Eight resistor tubes lie side by side and are joined in series by seven connectors, or 1050 a year. Each connector goes between two upright metal ears whose facing sides are nominally 78.5 mm apart, and is held to each by an M5 bolt; with the bolt centres as datum, it may reach 20 mm below them before it comes too near earthed metal. The tubes are fired ceramic, so the ears can stand a millimetre or so high, low or apart, and the connector must not strain them; it carries 1 A in hot air, and the one in the middle also takes an M5 bolt, from above, for a potential lead; this bolt stands 2.25 mm to one side of the midpoint between the ears.

One amp asks for almost no metal: even stainless of 14 x 1 mm has only about 5 milliohm from bolt to bolt. So I choose the material for heat and the shape for flexibility.

It is a shallow U of 1 mm stainless, laser cut, with two bends, then tumbled. Over its legs it measures 78.5 mm, the distance between the ears. The thin legs bend by hand force and follow ears that stand closer or wider.

Upright slots of 8 x 5.5 mm in the legs allow an M5 bolt 1.5 mm up or down from the middle. The base hangs 13 mm below the bolts, which leaves room for a bolt head above the bend and stays within the 20 mm.

A slot of 11 x 5.5 mm in the middle of the base takes the potential lead. It allows the M5 bolt 3 mm to either side, and 2.25 mm is needed. All seven links have it, so there is one part and nothing to mix up.

CAD program (FreeCAD, mm):

```python
"""Series link. Hangs between two long ears; its slots and its thin legs take up the tubes' scatter.

z = 0 is the underside of the base; the bolt centres, the brief's datum, are at z = LINK_HOLE.
"""

import FreeCAD as App
import Part
from FreeCAD import Vector

M5_HOLE = 5.5
TUBE_PITCH = 80
BAND_W = 14
BAND_T = 1.5
EAR_ROUND = 3
LINK_T, LINK_L, LINK_HOLE, LINK_H, LINK_SLOT, TIE_SLOT = 1, TUBE_PITCH - BAND_T, 13, 20, 8, 11


def block(length, width, z, radius):
    """A block of height LINK_H standing on z, with its two lower edges along Y rounded."""
    box = Part.makeBox(length, width, LINK_H, Vector(-length / 2, -width / 2, z))
    lower = [
        e for e in box.Edges
        if abs(e.CenterOfMass.z - z) < 1e-4 and abs(e.CenterOfMass.y) < 1e-4
    ]
    return box.makeFillet(radius, lower)


def slot(length, width, depth):
    """A slot of overall `length` along X, centred on the origin and rising `depth` from z = 0."""
    r = width / 2
    c = length / 2 - r
    outline = Part.Wire([
        Part.LineSegment(Vector(-c, -r, 0), Vector(c, -r, 0)).toShape(),
        Part.Arc(Vector(c, -r, 0), Vector(c + r, 0, 0), Vector(c, r, 0)).toShape(),
        Part.LineSegment(Vector(c, r, 0), Vector(-c, r, 0)).toShape(),
        Part.Arc(Vector(-c, r, 0), Vector(-c - r, 0, 0), Vector(-c, -r, 0)).toShape(),
    ])
    return Part.Face(outline).extrude(Vector(0, 0, depth))


# every bend has an inside radius of one thickness
link = block(LINK_L, BAND_W, 0, 2 * LINK_T).cut(
    block(LINK_L - 2 * LINK_T, BAND_W + 2, LINK_T, LINK_T)
)

corners = [
    e for e in link.Edges
    if abs(e.CenterOfMass.z - LINK_H) < 1e-4 and abs(abs(e.CenterOfMass.y) - BAND_W / 2) < 1e-4
]
link = link.makeFillet(EAR_ROUND, corners)

tie_slot = slot(TIE_SLOT, M5_HOLE, 3 * LINK_T).translated(Vector(0, 0, -LINK_T))
leg_slots = slot(LINK_SLOT, M5_HOLE, 2 * LINK_L)
leg_slots.Placement = App.Placement(
    Vector(-LINK_L, 0, LINK_HOLE), App.Rotation(Vector(0, 1, 0), 90)
)
link = link.cut(tie_slot).cut(leg_slots)

result = link
Part.show(result)
```
